Our orchard sprayer blows air outward through a 96 mm gap between two upright steel plates. Eight vanes in that gap aim the air into the trees, four on each side at different angles. One design must serve all eight.

They also do a second job: together with a baffle at the bottom they tie the rear plate, with its duct and nozzles, to the front one. That's about 20 kg, or 1 kN in a 5 g jolt, over ten fixing points.

At each vane both plates have an M6 hole on a common axis. The guiding surface must pass 16 mm from that axis and end 36 mm outside it. Measured inward along the vane, the fan's opening comes as near as 140 mm to its outer end. There's steady vibration and wet spray. 160 a year.

A vane that also has to hold two plates together is best as a channel: the web guides the air and a flange lies against each plate. It is cut from 2.66 mm S235, folded twice and painted. One flat blank serves all eight positions, as the angle comes only from how each is mounted.

It measures 96 mm over the flanges, so it spaces the plates as well. The web is 130 mm long, which uses most of the room and stays at least 10 mm short of the fan's opening.

The flanges are 27 mm deep. With the 6.6 mm hole 16 mm from the web's face, a nut clears the inside of the bend and still has metal all round. Each fixing carries about 100 N in a jolt.

There is one bolt in each flange. Clamping friction holds the vane's angle, so it has to be set before the bolts are tightened, and the bolts need thread lock.

The model, in build123d:

```python
"""Deflector. Its outer edge on the origin, its length along -x, its flanges turned down."""

import math
from build123d import *

T12 = 2.66
CLEAR = {3: 3.4, 4: 4.5, 5: 5.5, 6: 6.6, 8: 9, 10: 11, 12: 13.5}
GAP = 96
DEFLECTOR_L = 130
DEFLECTOR_BOLT = (36, 16)
CUT = Mode.SUBTRACT
Z = Vector(0, 0, 1)


def outline(corners):
    """A closed sketch through corners (u, v) or (u, v, radius)."""
    points, ends, edges = [Vector(*c[:2]) for c in corners], [], []
    for k, (corner, p) in enumerate(zip(corners, points)):
        r = corner[2] if len(corner) > 2 else 0
        a, b = (points[k - 1] - p).normalized(), (points[(k + 1) % len(points)] - p).normalized()
        half = math.radians(a.get_angle(b)) / 2
        ends.append((p + a * r / math.tan(half), p + (a + b).normalized() * r * (1 / math.sin(half) - 1), p + b * r / math.tan(half)) if r else (p, None, p))
    for (start, middle, end), following in zip(ends, ends[1:] + ends[:1]):
        if middle is not None:
            edges.append(Edge.make_three_point_arc(start, middle, end))
        if (following[0] - end).length > 1e-6:
            edges.append(Edge.make_line(end, following[0]))
    return Face(Wire(edges))


def shifted(corners, by, closed=False):
    """The corners moved to their left, with the radii that go with it."""
    points, out = [Vector(*c[:2]) for c in corners], []
    for k, (corner, p) in enumerate(zip(corners, points)):
        a, b = (p - points[k - 1]).normalized(), (points[(k + 1) % len(points)] - p).normalized()
        if not closed:
            a, b = (b, b) if k == 0 else (a, a) if k == len(points) - 1 else (a, b)
        q = p + Z.cross(a + b) * by / (1 + a.dot(b))
        out.append((q.X, q.Y, corner[2] - by * math.copysign(1, a.cross(b).Z) if len(corner) > 2 and corner[2] else 0))
    return out


def bent(path, t, r):
    """The path of one face of a sheet that lies to its left, with inside bend radius r where a corner names none."""
    turns = [(Vector(*b[:2]) - Vector(*a[:2])).cross(Vector(*c[:2]) - Vector(*b[:2])).Z for a, b, c in zip(path, path[1:], path[2:])]
    return [path[0], *((p[0], p[1], p[2] if len(p) > 2 else r + t * (turn > 0)) for p, turn in zip(path[1:], turns)), path[-1]]


def strip(path, t, r):
    """The section of a bent sheet."""
    face = bent(path, t, r)
    return outline(face + shifted(face, t)[::-1])


def pad(sketch, start, end, plane=Plane.XY, mode=Mode.ADD):
    """Extrudes one sketch or several between two levels of a plane."""
    faces = [plane.offset(start) * face for face in (sketch if isinstance(sketch, list) else [sketch])]
    extrude(faces, amount=end - start, dir=plane.z_dir, mode=mode)


def discs(d, spots, start, end, plane=Plane.XY, mode=Mode.ADD):
    with Locations(*(plane.location * Pos(u, v, (start + end) / 2) for u, v in spots)):
        Cylinder(d / 2, abs(end - start), mode=mode)


def holes(d, spots, start, end, plane=Plane.XY):
    discs(d, spots, start, end, plane, CUT)


SIDE = Plane.XZ  # sketches in (x, z); its levels run to the right, along -y
END = Plane.YZ  # sketches in (y, z); its levels run forward

with BuildPart() as p:
    pad(strip([(GAP / 2, -27), (GAP / 2, 0), (-GAP / 2, 0), (-GAP / 2, -27)], T12, 3), -DEFLECTOR_L, 0, END)
    holes(CLEAR[6], [(-DEFLECTOR_BOLT[0], -DEFLECTOR_BOLT[1])], -GAP, GAP, SIDE)

result = p.part
```
